A stack of four lenses, 0.46 kg of glass with thin spacers between, sits in a stainless barrel that hangs under a robot's laser head. This part closes the stack from below.
- Datum: the lowest lens's flat lower rim, on the axis; distances run downward. The lens is 109 mm across and flat outside 104 mm, which must stay clear for the beam. Inside that its face bulges downward, to 9.4 mm on the axis.
- The barrel's bore is 109 mm down to 1.5 mm, then threaded M110 × 1 to its end at 7 mm. A ring-shaped seal lies right below the end, so nothing of this part may stand out.
- Load: gravity plus 10 m/s² in any direction, about 10 N from the glass and spacers.
- It must be set with a light, even force, and come out again for cleaning of the lenses.
- Stray laser light must be absorbed.
- 200 are needed each year.

Ten newtons is nothing for a thread of this size, so the ring is shaped by the glass and the light. It is turned from 6061 and anodised black. The colour must be an inorganic one, from metal salts: common organic dyes look black but reflect much of the laser's light, near 1.06 µm.

A plain nose, 108.5 mm across and 1.5 mm high, passes the unthreaded bore and bears on the lens's flat rim all round. The thread itself never reaches the glass. A short cone leads from the nose to the M110 × 1 thread, which helps to start so fine a pitch on a large diameter.

The bore is 104 mm, the full clear width, which leaves a wall of 3 mm. Its upper edge has a chamfer of 0.3 mm. A sharp edge would lie just where the lens's flat rim ends, so with the thread's play it would ride up the curved glass on one side. The nose can shift by only 0.25 mm before it meets the barrel's bore, so the chamfer keeps it on the flat. The height is 7 mm, so the ring ends flush with the barrel. Two slots in its lower face, 2 mm wide and 1 mm deep, take a spanner with two tongues. The lens bulges 2.4 mm past this face, so a straight blade would scrape the glass: the tongues must be at least 5 mm long. The slots let the fitter set a light force and take the ring out again. A ring set so lightly could shake loose on a robot, so a few drops of weak, low-outgassing threadlocker hold its thread.

CAD program (FreeCAD, mm):

```python
"""Objective ring."""

import FreeCAD as App
import Part
from FreeCAD import Vector

FINE_PITCH = 1  # of the ring's thread
BARREL_END = -23  # this and the lenses' heights run upward from the underside of the laser head's housing
BARREL_THREAD = 110
LENSES = ((86, 80, 24, 15, -240, -465), (96, 90, 12, 4, -160, 200), (96, 92, -1, -4.5, -440, 210), (109, 104, -13, -16, 530, 149))
RING_NOSE, RING_SLOT = 1.5, (2, 1)  # height of the nose; width and depth of the slots


def half_section(*corners):
    """The sketch of a turned piece: corners of diameter, height and, if it is broken, chamfer."""
    points, plain = [], [Vector(c[0] / 2, 0, c[1]) for c in corners]
    for k, (corner, p) in enumerate(zip(corners, plain)):
        neighbours = plain[k - 1], plain[(k + 1) % len(plain)]
        points += [p + (q - p).normalize() * corner[2] for q in neighbours] if len(corner) > 2 else [p]
    return Part.Face(Part.makePolygon(points + points[:1]))


def lock_ring(thread, bore, height):
    """Its nose, at z = 0, bears on the glass. z runs downward in the barrel, so the ring is drawn upside down."""
    nose = thread - FINE_PITCH - 0.5
    section = half_section((nose, 0), (nose, RING_NOSE), (thread, RING_NOSE + (thread - nose) / 2), (thread, height), (bore, height), (bore, 0, 0.3))  # the chamfer keeps the nose off the curved glass
    ring = section.revolve(Vector(0, 0, 0), Vector(0, 0, 1), 360)
    slots = Part.makeBox(2 * thread, RING_SLOT[0], RING_SLOT[1], Vector(-thread, -RING_SLOT[0] / 2, height - RING_SLOT[1]))
    return ring.cut(slots)


OBJECTIVE_RING = (BARREL_THREAD, LENSES[3][1], LENSES[3][3] - BARREL_END)

result = lock_ring(*OBJECTIVE_RING)
Part.show(result)
```
